- Closes the top of a blowlamp's air pump, guides its rod, stops the plunger at full draw and lets air in behind the piston.
- Barrel (datum: its top end face): 19 mm outside, 16.6 mm bore, threaded M19 × 0.5 for 6 mm.
- Rod: 5.8 mm steel, on the axis, sliding 58 mm.
- From below, a sleeve 9 mm across on the rod meets the cap at full draw. From above, the knob's 10 mm stem lands on it when the pump is shut. Neither may block the air.
- Air: 12.6 mL in about 0.7 s.
- Removed by gloved fingers, without tools, to oil or change the piston.
- Hand loads up to 100 N, both ways along the rod.
- Outdoors, handled daily; 20,000 needed each year.

This is one turned piece of C360 brass bar. Its floor is 2.5 mm thick, rests on the barrel's end and carries a 6 mm hole, 0.2 mm larger than the rod.

Air needs its own way in. A 1.5 mm hole sits 6.5 mm off the axis, so it spans radii from 5.75 to 7.25 mm. That is outside the knob's stem (5 mm) and the sleeve (4.5 mm), and inside the barrel's bore (8.3 mm). With the gap round the rod there is 3.6 mm² of passage, so 18 mL/s enters at about 5 m/s, which the hand won't feel.

The skirt is 5 mm deep. The first 3.5 mm is threaded, seven turns at 0.5 mm pitch; the last 1.5 mm is relieved to 19.2 mm so that the tap runs out and the floor seats. The upper body is 21.8 mm across, with 64 grooves 0.3 mm deep for grip. A plain 21 mm band below them keeps 1 mm of wall outside the thread.

The part in FreeCAD (millimetres):

```python
"""Pump cap. z = 0 is the skirt's open end and z points up to the knob; the barrel's top end face lies at z = 5."""

import FreeCAD as App
import Part
from FreeCAD import Vector

BREAK = 0.4  # half the chamfer on the top edge
BARREL_D = 19
LID_D, LID_H, LID_SKIRT_D, LID_SKIRT, KNURLS, KNURL_DEPTH = 21.8, 7.5, 21, 3, 64, 0.3
LID_T, LID_BORE, LID_RELIEF_D, LID_RELIEF, INLET_D, INLET_AT = 2.5, 6, 19.2, 1.5, 1.5, 6.5


def step(d, z0, z1, x=0):
    return Part.makeCylinder(d / 2, z1 - z0, Vector(x, 0, z0))


depth = LID_H - LID_T
r = LID_D / 2
outline = Part.makePolygon([
    Vector(r + KNURL_DEPTH, 0, LID_SKIRT),
    Vector(r, KNURL_DEPTH, LID_SKIRT),
    Vector(r - KNURL_DEPTH, 0, LID_SKIRT),
    Vector(r, -KNURL_DEPTH, LID_SKIRT),
    Vector(r + KNURL_DEPTH, 0, LID_SKIRT),
])
knurl = Part.Face(outline).extrude(Vector(0, 0, LID_H))
knurls = [knurl.rotated(Vector(0, 0, 0), Vector(0, 0, 1), i * 360 / KNURLS) for i in range(KNURLS)]

lid = step(LID_D, LID_SKIRT, LID_H)
top_edges = [e for e in lid.Edges if e.BoundBox.ZMin > LID_H - 0.01]
lid = lid.makeChamfer(2 * BREAK, top_edges)

cap = (
    step(LID_SKIRT_D, 0, LID_SKIRT)
    .fuse(lid)
    .cut(knurls)
    .cut(step(BARREL_D, 0, depth))
    .cut(step(LID_RELIEF_D, depth - LID_RELIEF, depth))
    .cut(step(LID_BORE, depth, LID_H))
    .cut(step(INLET_D, depth, LID_H, x=-INLET_AT))
    .removeSplitter()
)

result = cap
Part.show(result)
```
